This is the fixed frame of a dancing toy's drive. Positions are x from the centre line, z from the floor and y rearward from the legs' axis. It holds:

- a size 130 motor, Ø20.1, 15.1 over its flats and 25 long, with a cap 1 mm smaller over its front 5 mm, axis at (−20, 113), face at y 20.4;
- Ø2 gear axles at x 0, z 109.5, 99 and 88.5, starting at y 9.8;
- a greased output shaft at (0, 122), with a Ø6 journal from y 6.3 to 11.6;
- fixed Ø3 × 26 pivot pins, centred on y 0, at (±26, 76) and (0, 80).

Ø19 legs turn on the outer pins, and a linkage moves between y −9 and 6.3, but for its Ø6.6 hub on the middle pin, which reaches from y −9.6 to 9.6. A front plate is screwed on at y −9.8, at (−19.5, 131), (20, 111) and (−11.2, 85). A rear half covers the gears from y 11.4 and is screwed on at y 22.4, at (13.5, 101), (−18, 84.5), (12, 130.5) and (−14, 129.5); the first two screws hold a belt guard too. A push on the toy puts 270 N sideways on the crank pin at y −3.7; the shaft's rear bearing is at y 23.2. Make 60,000 a year.

The shaft turns directly in this part, so it is moulded in acetal, which runs well on greased steel. One moulding also fixes all the centres together.

A 1.6 mm plate at y 9.8 to 11.4 stands just behind the legs. The front bearing takes 270 × 26.9/14.2 = 510 N, so a boss lengthens it to 4.9 mm; its 4.6 mm beyond the lead-in carry 18 MPa.

The pivot pins are pressed into 2.92 mm bores, down to a floor that sets their depth. The motor lies in a pocket that is 0.08 mm a side larger than its can at the floor and, with the draft, 0.28 mm at the mouth, and whose end wall has openings for its boss and terminals.

Three posts reach 19.6 mm forward to the front plate. A 1.6 mm rib ties their roots together, and a 45° gusset carries it up the top post against the side push. The rib's joint with the side post remains the place to test first.

CAD program (build123d, mm):

```python
"""Gearbox front. The plate that carries the motor and the axles. The hip and neck pins are pressed into it, down to their floors."""

import math
from build123d import *

THIN = 1.6  # inner walls and floors
DRAFT, FINE = 1.0, 0.7  # degrees: usual, and on ribs and in bores
ROOT = THIN / 2  # the radius in the inside corners of thin walls
PLAY = 0.3  # beside a moving piece
LEAD_IN = 0.3  # the chamfer at a bore's mouth
SCREW, SMALL = 2.6, 2.2  # tapping screws
BOSS = {SCREW: 5.5, SMALL: 4.8}
PILOT = {SCREW: 2.15, SMALL: 1.8}  # at the mouth
PIN_L = 26
PIN_PRESS = 2.92
LEG_X = 26
HIP_Z = 76
NECK_Z = 80  # the head leans about a point deep in the torso
CRANK_Z = 122
LEG = 19
MODULE = 0.5
PINION = 10
WHEEL = 32
OUTPUT = 40
GEAR_Z = [CRANK_Z - MODULE * (OUTPUT + PINION) / 2 - k * MODULE * (WHEEL + PINION) / 2 for k in range(3)]  # last, middle and pulley shafts
AXLE_SEAT = 2.03
JOURNAL = 6
RUNNING = 0.15
AXLE_Y = 9.8
AXLE_BOSS = 3.6
MOTOR_TAB = 6.6  # a terminal, from the axis
MOTOR_ROOT = 0.6  # the radius at the floor of the motor's pocket ends short of its end cap
FRAME_Y = LEG / 2 + PLAY
BOX_IN, BOX_BACK = FRAME_Y + THIN, 22.4
GEAR_Y = [13.4, 15.9, 19.2]
MOTOR_AT, MOTOR_Y, MOTOR, MOTOR_FLATS, MOTOR_L = (-20, 113), 20.4, 20.1, 15.1, 25
BOX_SCREWS = [(13.5, 101), (-18, 84.5), (12, 130.5), (-14, 129.5)]  # the first two hold the guard too
BOX = [(0, GEAR_Z[2], 14.2), (*BOX_SCREWS[0], 4.7), (*BOX_SCREWS[2], 4.7), (*BOX_SCREWS[3], 4.7), (-23, 119, 7), (-23, 107, 7), (*BOX_SCREWS[1], 4.7)]
POSTS = [(-19.5, 131), (20, 111), (-11.2, 85)]
BRACE, BRACE_Y = [(-14.5, 103.8), POSTS[2], (-4, 75), (4, 75), (10, 85), (10, 99), POSTS[1], BOX_SCREWS[2], POSTS[0], (-19.5, 124)], 5  # a rib ties the posts
GUSSET, GUSSET_SLOPE = 13, 45  # the rib climbs the top post from this far before its axis, at this angle
CRANK_Y = (1.2, 3.6, 6.3)
HIP_LUG = 4
SIDES = (-1, 1)


def fore(y):
    """The sketch plane square to y, with x to the right and z up."""
    return Plane.XZ.offset(-y)


def polar(radius, degrees, about=(0, 0)):
    return about[0] + radius * math.cos(math.radians(degrees)), about[1] + radius * math.sin(math.radians(degrees))


def contour(circles):
    """Lines and arcs anticlockwise round circles (u, v, r); a negative r is a hollow corner."""
    def wire(grow=0.0):
        ring = [(u, v, r + grow) for u, v, r in circles]
        pairs = list(zip(ring, ring[1:] + ring[:1]))
        normals = [math.degrees(math.atan2(b[1] - a[1], b[0] - a[0]) - math.acos((a[2] - b[2]) / math.dist(a[:2], b[:2]))) for a, b in pairs]
        edges = []
        for k, (a, b) in enumerate(pairs):
            start, end = normals[k - 1], normals[k]
            turn = (end - start) % 360 if a[2] > 0 else -((start - end) % 360)
            edges.append(Edge.make_three_point_arc(*(polar(a[2], start + turn * t, a) for t in (0, 0.5, 1))))
            edges.append(Edge.make_line(polar(a[2], end, a), polar(b[2], end, b)))
        return Wire(edges)
    return wire


def oblong(at, w, h, r=None):
    """A rectangle with round corners; without r, a slot with round ends."""
    if r is None:
        r = min(w, h) / 2
        return contour([(at[0] + s * (w / 2 - r), at[1] + s * (h / 2 - r), r) for s in SIDES])
    return contour([(at[0] + a * (w / 2 - r), at[1] + b * (h / 2 - r), r) for a, b in ((1, -1), (1, 1), (-1, 1), (-1, -1))])


def slab(outline, a, b, draft=DRAFT, grow=0.0, on=fore):
    """The outline at level a, drawn to level b and narrowing on the way by the draft."""
    start = on(a) * outline(grow)
    if not draft:
        return Solid.extrude(Face(start), on(b).origin - on(a).origin)
    return Solid.make_loft([start, on(b) * outline(grow - math.tan(math.radians(draft)) * abs(b - a))], ruled=True)


def peg(at, d, a, b, draft=FINE, on=fore, start=53):
    """A round of diameter d at level a, drawn to level b. Its circle begins at the angle start."""
    base = Plane(on(a).from_local_coords(at), x_dir=on(0).from_local_coords(polar(1, start)), z_dir=on(b).origin - on(a).origin)
    if not draft:
        return Solid.make_cylinder(d / 2, abs(b - a), base)
    return Solid.make_cone(d / 2, d / 2 - math.tan(math.radians(draft)) * abs(b - a), abs(b - a), base)


def seat(at, d, mouth, floor, draft=0, on=fore):
    """A bore for a pin or shaft, with a lead-in at its mouth."""
    lead_in = peg(at, d + 2 * LEAD_IN, mouth, mouth + math.copysign(2 * LEAD_IN, floor - mouth), 45, on)
    return peg(at, d, mouth, floor, draft, on).fuse(lead_in)


def boss(at, size, top, root, on=fore):
    return peg(at, BOSS[size], top, root, -DRAFT, on)


def pilot(at, size, top, floor, on=fore):
    return peg(at, PILOT[size], top, floor, FINE, on)


def floors(part, plane):
    """A part's flat faces that lie in that plane, the largest last."""
    return part.faces().filter_by(plane).filter_by(lambda face: abs(plane.to_local_coords(face.center()).Z) < 0.01).sort_by(SortBy.AREA)


def roots(part, plane):
    """The edges in which walls, ribs and bosses meet the floors in that plane: all but the outline of the largest, while it has no holes."""
    *enclosed, floor = floors(part, plane)
    return [edge for shape in enclosed + floor.inner_wires() for edge in shape.edges()]


def motor_outline():
    """The can of a size 130 motor, its flats upright."""
    def wire(grow=0.0):
        r, x = MOTOR / 2 + grow, MOTOR_FLATS / 2 + grow
        z = math.sqrt(r * r - x * x)
        edges = [Edge.make_line((x, -z), (x, z)), Edge.make_three_point_arc((x, z), (0, r), (-x, z)), Edge.make_line((-x, z), (-x, -z)),
                 Edge.make_three_point_arc((-x, -z), (0, -r), (x, -z))]
        return Wire(edges).translate((*MOTOR_AT, 0))
    return wire


def pivots():
    return [(-LEG_X, HIP_Z), (LEG_X, HIP_Z), (0, NECK_Z)]


def motor_pocket():
    pocket = slab(motor_outline(), MOTOR_Y - MOTOR_L, BOX_IN, -FINE, 0.08)
    return pocket.fillet(MOTOR_ROOT, pocket.edges().group_by(Axis.Y)[0])


def front_bearing(grow=0.0):
    return seat((0, CRANK_Z), JOURNAL + RUNNING + 2 * grow, BOX_IN, CRANK_Y[2] + 0.2)


def post_gusset():
    """A ramp on the rib, which braces the top post against a side push on the head."""
    way = math.degrees(math.atan2(BOX_SCREWS[2][1] - POSTS[0][1], BOX_SCREWS[2][0] - POSTS[0][0]))
    (x, z), (u, v), (out, ahead) = polar(GUSSET, way, POSTS[0]), polar(1, way), polar(1, 90 - GUSSET_SLOPE)
    rib = slab(contour([(*POSTS[0], THIN / 2), (*BOX_SCREWS[2], THIN / 2)]), BRACE_Y, -FRAME_Y, FINE)
    return rib.split(Plane((x, BRACE_Y, z), z_dir=(u * out, -ahead, v * out)), Keep.BOTTOM)


end = MOTOR_Y - MOTOR_L
plate = contour([(LEG_X, HIP_Z, HIP_LUG), (*POSTS[1], 4.5), BOX[2], (*POSTS[0], 4.2), (*BOX[4][:2], 7.6), (-LEG_X, HIP_Z, HIP_LUG)])
with BuildPart() as box:
    add([slab(plate, BOX_IN, FRAME_Y, 0), slab(motor_outline(), end - THIN, FRAME_Y, -FINE, 1.45)])
    fillet(box.edges().group_by(Axis.Y)[0], MOTOR_ROOT + 1.4)
    add([boss(at, SCREW, -FRAME_Y, FRAME_Y) for at in POSTS] + [peg((0, CRANK_Z), JOURNAL + 3.6, CRANK_Y[2] + 0.2, FRAME_Y, -FINE)])
    add([slab(contour([(*a, THIN / 2), (*b, THIN / 2)]), BRACE_Y, FRAME_Y, -FINE) for a, b in zip(BRACE, BRACE[1:])])
    add([peg(at, 6, PIN_L / 2 + 1.3, BOX_IN, -FINE) for at in pivots()] + [peg((0, z), 4.4, y - 0.2, BOX_IN, -FINE) for z, y in zip(GEAR_Z, GEAR_Y)])
    add([peg((0, z), AXLE_BOSS, AXLE_Y - 1, FRAME_Y, 0) for z in GEAR_Z])
    fillet(roots(box, fore(FRAME_Y)) + roots(box, fore(BOX_IN)), ROOT)
    add(post_gusset())
    add([boss(at, SCREW, BOX_BACK, BOX_IN) for at in BOX_SCREWS])  # square at the root, where they locate the rear half's rim
    add([motor_pocket(), peg(MOTOR_AT, 6.4, end, end - THIN, 0), front_bearing()], mode=Mode.SUBTRACT)
    add([slab(oblong((MOTOR_AT[0], MOTOR_AT[1] + side * MOTOR_TAB), 5, 3), end, end - THIN, 0) for side in SIDES], mode=Mode.SUBTRACT)
    add([seat(at, PIN_PRESS, FRAME_Y, PIN_L / 2) for at in pivots()]
        + [seat((0, z), AXLE_SEAT, y - 0.2, AXLE_Y) for z, y in zip(GEAR_Z, GEAR_Y)], mode=Mode.SUBTRACT)
    add([cut for at in POSTS for cut in (pilot(at, SCREW, -FRAME_Y, -1), peg(at, 3, BOX_IN, 0.6))]
        + [pilot(at, SCREW, BOX_BACK, BOX_IN) for at in BOX_SCREWS], mode=Mode.SUBTRACT)

result = box.part
```
